Design the product table of a bench labelling unit; 100 a year. Cartons of about 100 x 120 mm stand on it while a pad presses a label on from above with up to 120 N. Customers must be able to bolt fences anywhere along it with M8 nuts.

Measure from the table's far end. The pad's centre is at 183 mm, 26 mm to one side of the table's centreline. Two pipe saddles carry the table from below, 25 mm either side of the centreline. Each has two upright M8 bolts, at 46 and 112 mm, whose tips rise 10 mm above the table's underside. The M8 nuts are 15 mm wide, 16 mm long and 6 mm high. The customer will want to shift the table lengthwise on its saddles. Dry room, card dust.

Fences anywhere along the length and a table that shifts on its saddles both ask for continuous slots, so I saw the table from slotted 6063 profile and anodise it. Nothing needs drilling.

Three slots run along the top at 50 mm pitch. Two run underneath, 25 mm either side of the middle, straight above the saddle bolts. One runs along each side, its middle 26 mm above the underside: the carton stands off centre and covers the outer top slot on that side, so a fence there bolts to the side slot. Each has an 8.2 mm neck, a 4 mm lip and a room 16 mm wide for the nut. The slots are 13 mm deep, so the saddle bolts' tips, 10 mm in, stay 3 mm clear of the floor.

Top and bottom slots are staggered, so none lies over another, and the 40 mm high profile stays a hollow, stiff box. Strength hardly matters: 120 N acting 71 mm beyond the nearest bolts is only 8.5 N m.

At 200 x 360 mm the table holds the carton with space round it for fences.

CAD program (build123d, mm):

```python
"""Table. From its far end toward -y."""

import math
from build123d import *

X, Y, Z = Vector(1, 0, 0), Vector(0, 1, 0), Vector(0, 0, 1)
CUT = Mode.SUBTRACT
TABLE_W = 200
TABLE_H = 40
TABLE_WALL = 3.5
TABLE_PITCH = 50
TABLE_LONG = 360
SLOT_NECK, SLOT_LIP, SLOT_W, SLOT_DEEP, SIDE_SLOT_Z = 8.2, 4, 16, 13, 26  # for M8 T-nuts


def across(axis, at):
    """The sketch plane square to x, y or z at that coordinate; its axes are the other two, in order."""
    return {"x": Plane.YZ.offset(at), "y": Plane.XZ.offset(-at), "z": Plane.XY.offset(at)}[axis]


def outline(points, radius=0):
    """A polygon; a third number, or radius, rounds that corner."""
    with BuildSketch() as sketch:
        corners = [p[:2] for p in points]
        turning = sum(a[0] * b[1] - a[1] * b[0] for a, b in zip(corners, corners[1:] + corners[:1]))
        Polygon(*(corners if turning > 0 else corners[::-1]), align=None)
        for p in points:
            if r := p[2] if len(p) > 2 else radius:
                fillet(sketch.vertices().sort_by_distance((p[0], p[1], 0))[0], r)
    return sketch.sketch


def rectangle(w, h, at=(0, 0), radius=0):
    return outline([(at[0] + i * w / 2, at[1] + j * h / 2) for i, j in ((-1, -1), (1, -1), (1, 1), (-1, 1))], radius)


def prism(sketch, axis, start, end, mode=Mode.ADD):
    """Extrudes a sketch along x, y or z."""
    extrude((across(axis, start) * sketch).faces(), amount=abs(end - start), dir={"x": X, "y": Y, "z": Z}[axis] * math.copysign(1, end - start), mode=mode)


def pair(centre, apart):
    return (centre - apart / 2, centre + apart / 2)


def table_section():
    with BuildSketch() as section:
        add(rectangle(TABLE_W, TABLE_H, (0, TABLE_H / 2)))
        neck, room = SLOT_NECK / 2, SLOT_W / 2
        tee = outline([(-neck, 1), (neck, 1), (neck, -SLOT_LIP), (room, -SLOT_LIP), (room, -SLOT_DEEP), (-room, -SLOT_DEEP), (-room, -SLOT_LIP), (-neck, -SLOT_LIP)])
        ribs = (-TABLE_PITCH, 0, TABLE_PITCH)
        slots = [Pos(x, TABLE_H) for x in ribs] + [Pos(x, 0) * Rot(Z=180) for x in pair(0, TABLE_PITCH)] + [Pos(s * TABLE_W / 2, SIDE_SLOT_Z) * Rot(Z=-90 * s) for s in (-1, 1)]
        add([p * tee for p in slots], mode=CUT)
    with BuildSketch() as voids:
        add(rectangle(TABLE_W - 2 * TABLE_WALL, TABLE_H - 2 * TABLE_WALL, (0, TABLE_H / 2)))
        add([p * rectangle(SLOT_W + 2 * TABLE_WALL, 2 * (SLOT_DEEP + TABLE_WALL)) for p in slots], mode=CUT)
        add([rectangle(TABLE_WALL, TABLE_H, (x, TABLE_H / 2)) for x in ribs], mode=CUT)
        fillet(voids.vertices(), 1)
    return section.sketch.cut(*voids.faces())


section = table_section()
with BuildPart() as table:
    prism(section, "y", 0, -TABLE_LONG)

result = table.part
```
